The tail of a two-wheeled toy rests on one small roller. It turns on a fixed steel pin, 1.5 mm thick and 10 mm long, whose axis lies 5 mm above the floor, in a slot 5.6 mm wide and 11 mm long. It rolls at up to 0.42 m/s and must slide sideways easily, because the toy turns on the spot about its front wheels. The usual load is under 0.2 N, but a child may lean on the tail with 50 N. Floors are dry and smooth, nobody will oil it, and 100,000 a year are needed.

Rolling one way and sliding the other, without oil, points to acetal: it slips on the floor and on the steel pin alike. A swivelling castor would follow the turns too, but needs a second joint and more height.

The diameter is 10 mm, twice the pin's height. The bore is 1.62 mm, which leaves 0.12 mm for free running. The hub takes 5 mm of the 5.6 mm slot, so the roller stays upright on its pin. With 50 N on the tail, the pin presses on it with 50 / (1.5 x 5) = 6.7 MPa, which acetal bears.

Between hub and rim there is only a 1.4 mm web, so no thick section sinks or slows the moulding. The rim's edges are rounded by 1 mm, to slide over small joints in the floor instead of catching. It is parted in its middle plane.

CAD program (CadQuery, mm):

```python
"""Roller."""

import cadquery as cq

WALL = 1.4
PIN_BORE = 1.62
ROLLER_D = 10.0
ROLLER_WIDE = 5.0


def turned(half_profile):
    """A ring from half its section, (radius, z) with z from its middle plane outward and back."""
    return (
        cq.Workplane("XZ")
        .polyline(half_profile + [(r, -z) for r, z in half_profile[::-1]])
        .close()
        .revolve(360, (0, 0, 0), (0, 1, 0))
    )


half, web, bore, rim = ROLLER_WIDE / 2, WALL / 2, PIN_BORE / 2, ROLLER_D / 2
roller = (
    turned([(bore, half), (2.0, half), (2.1, web), (rim - 1.6, web), (rim - 1.5, half - 0.3), (rim, half - 0.3)])
    .edges(cq.selectors.RadiusNthSelector(-1))
    .fillet(1.0)
)

result = roller
```
